This bar sounds the lowest note of a toy xylophone: C6, 1,047 Hz, within 30 cents and with no tuning by hand. A child strikes its middle with a wooden ball.

Take the bar's centre as datum.

- It lies loose on two felts, 11 mm wide, centred 30.9 mm to either side.
- Through each felt stands a fixed pin with a 2.5 mm shank. Its 8 mm head has its underside 3 mm above the felt. The bar needs 0.5 to 1.5 mm of lift below it.
- The next bar's near edge is 15 mm from our centre line and can shift as ours does. They must never touch.

Safety tests lift an end with 90 N, or press anywhere with 110 N; it may not stay bent. It will be mouthed and wiped. Limits: 115 mm long, 35 g. Yearly need: 50,000.

Pitch, mass and lift settle the thickness together. Steel 2 mm thick leaves 1 mm of lift, and f = 1.028 t c / L² then gives 100.7 mm for 1,048 Hz. The bar weighs about 31 g. At 2.5 mm it would have to be 113 mm long and weigh some 43 g.

The pins fall 19.5 mm from the ends, 3 mm outside the still lines, so they and the felts take little of the sound. Holes of 4 mm leave the bar 0.75 mm of play each way. At 20 mm wide, it starts 5 mm from its neighbour.

Pressing an end with 110 N while the base is held gives 110 × 19.5 / 10.7 = 200 MPa across the hole. Soft strip could stay bent, so I use temper-rolled DC01, which yields at 310 MPa or more.

It is stamped from coil held within 0.02 mm, since that is already 17 cents. Corners are rounded 3 mm and edges 0.4 mm. Phosphate and baked paint follow the piercing, to keep rust out of the holes.

The model, in CadQuery:

```python
"""Bar C. The origin is the centre of its underside, which lies on the felts."""

from math import radians, tan
import cadquery as cq

BAR_LENGTHS = {"C": 100.7, "D": 95.1, "E": 89.7, "F": 87.1, "G": 82.2, "A": 77.6}
BAR_W, BAR_CORNER_R, BAR_EDGE_R, BAR_PITCH = 20, 3, 0.4, 25
BAR_T = 2  # within 0.02, all six from one coil, to stay in tune
BAR_HOLE_D = 4  # loose on the pin, so that the bar rings
RAIL_ANGLE = 4
RAIL_SPAN = 53  # between the felts' centre lines, midway between bars C and A
BAR_Y = {note: (k - (len(BAR_LENGTHS) - 1) / 2) * BAR_PITCH for k, note in enumerate(BAR_LENGTHS)}


def rail_x(y):
    """The right felt's centre line, which slants to run just outside the nodes of the bars.

    Here y = 0 lies midway between bars C and A, not at this bar's centre.
    """
    return RAIL_SPAN / 2 - y * tan(radians(RAIL_ANGLE))


note = "C"

bar = (
    cq.Workplane("XY")
    .box(BAR_LENGTHS[note], BAR_W, BAR_T, centered=(True, True, False))
    .edges("|Z")
    .fillet(BAR_CORNER_R)
    .faces("|Z")
    .edges()
    .fillet(BAR_EDGE_R)
    .faces(">Z")
    .workplane(origin=(0, 0, BAR_T))
    .rarray(2 * rail_x(BAR_Y[note]), 1, 2, 1)
    .hole(BAR_HOLE_D)
)

result = bar
```
